Design one finger of a gripper that carries full paper cups in a coffee kiosk. A mirrored finger faces it.

Datum: the jaw's front end (x forward), its mid-height, and the plane midway between the fingers.

- The finger bolts to the jaw's outer face, 48 mm from the mid-plane when open. M4 threads lie at x = −5 and −17, ±13 mm from mid-height.
- As it closes, the finger passes in front of the actuator's body, which ends at x = −26, and under a shelf, whose underside lies 21 mm above mid-height.
- Each jaw closes by 22 mm. It presses a cup with about 17 N, and may press with up to 40 N if it alone meets something.
- Cups: 62 to 72 mm across where held, 0.5 kg. They must come to rest on the mid-plane and clear the jaw's end.
- Two smooth pads, 14 × 18 × 2 mm, are bonded on where the finger meets the cup.
- Nothing may stand out from the finger's outer side at the screws.
- Coffee, steam, wiping. 600 a year.

Cups vary in size, so the finger ends in a vee whose sides lean 30°. The smooth pads let a cup slide to the bottom of it. The vee's centre lies 43 mm ahead of the jaw, so a 72 mm cup clears the jaw's end by 7. Open, the pads' tips stand 82 mm apart. The finger meets a 72 mm cup after 12 mm of travel and a 62 mm one after 18, inside the 22 that it has.

I mill it from 6061-T6 plate and paint it: the profile is one outline, and a mould wouldn't pay. The root is 41 high, for the four screws, and 7 thick, so that 4 mm counterbores sink the heads. Ahead of the jaw, a blade 20 high is enough for the 18 mm pads. If its tip alone meets something, 40 N × 61 mm gives about 15 MPa at the blade's root and bends it by less than 0.1 mm, so the screw heads set the thickness, not strength or stiffness.

The model, in CadQuery:

```python
"""Near finger, on the side of -y. The brief's datum lies at x = 176, y = 0, z = -24."""

import math
import cadquery as cq

CLEARANCE = 4.5
SPOT_FACE = 8
JAW_Z = -24
JAW_Y = (32, 48)
FINGER_X, FINGER_T, FINGER_Z, BLADE_H = (153, 184), 7, (-45, -4), 20
CUP_X, CUP_D, VEE_ANGLE, VEE_RUN = 219, 72, 30, 23.5
PAD = (14, 18, 2)
GRIP = 3  # the thickness that the screws clamp
FINGER_SCREWS = [(x, JAW_Z + z) for x in (159, 171) for z in (13, -13)]

GRIP_AT = 12  # travel at which the pads meet that cup; they take cups from 55 to 80
VEE_Y = (CUP_D / 2 + PAD[2]) / math.cos(math.radians(VEE_ANGLE)) + GRIP_AT
VEE_RISE = VEE_RUN * math.tan(math.radians(VEE_ANGLE))
# x, y and radius of each corner
FINGER = [
    (FINGER_X[0], -JAW_Y[1] - FINGER_T, 1),
    (CUP_X - VEE_RUN - 3, -JAW_Y[1] - FINGER_T, 12),
    (CUP_X, -VEE_Y - 6.5, 14),
    (CUP_X + VEE_RUN + 2.5, VEE_RISE - VEE_Y - 5.3, 2),
    (CUP_X + VEE_RUN + 1, VEE_RISE + math.tan(math.radians(VEE_ANGLE)) - VEE_Y, 0.5),
    (CUP_X, -VEE_Y, 9),
    (CUP_X - VEE_RUN, VEE_RISE - VEE_Y, 1.5),
    (CUP_X - VEE_RUN - 8, -JAW_Y[1], 9),
    (FINGER_X[0], -JAW_Y[1], 1),
]

finger = (
    cq.Workplane("XY", origin=(0, 0, FINGER_Z[0]))
    .polyline([(x, y) for x, y, _ in FINGER])
    .close()
    .extrude(FINGER_Z[1] - FINGER_Z[0])
)
for x, y, radius in FINGER:
    corner = cq.selectors.NearestToPointSelector((x, y, sum(FINGER_Z) / 2))
    finger = finger.edges(corner).fillet(radius)

# Beyond the jaw, only the blade remains
blade_top = FINGER_Z[0] + BLADE_H
finger = finger.cut(
    cq.Workplane("XY", origin=(FINGER_X[1], -100, blade_top))
    .box(300 - FINGER_X[1], 100, 10 - blade_top, centered=False)
)

# Counterbored screw holes, from the outer face
screw_holes = (
    cq.Workplane("XZ", origin=(0, -JAW_Y[1] - FINGER_T, 0))
    .add(finger.val())
    .pushPoints(FINGER_SCREWS)
    .cboreHole(CLEARANCE, SPOT_FACE, FINGER_T - GRIP)
)

result = screw_holes
```
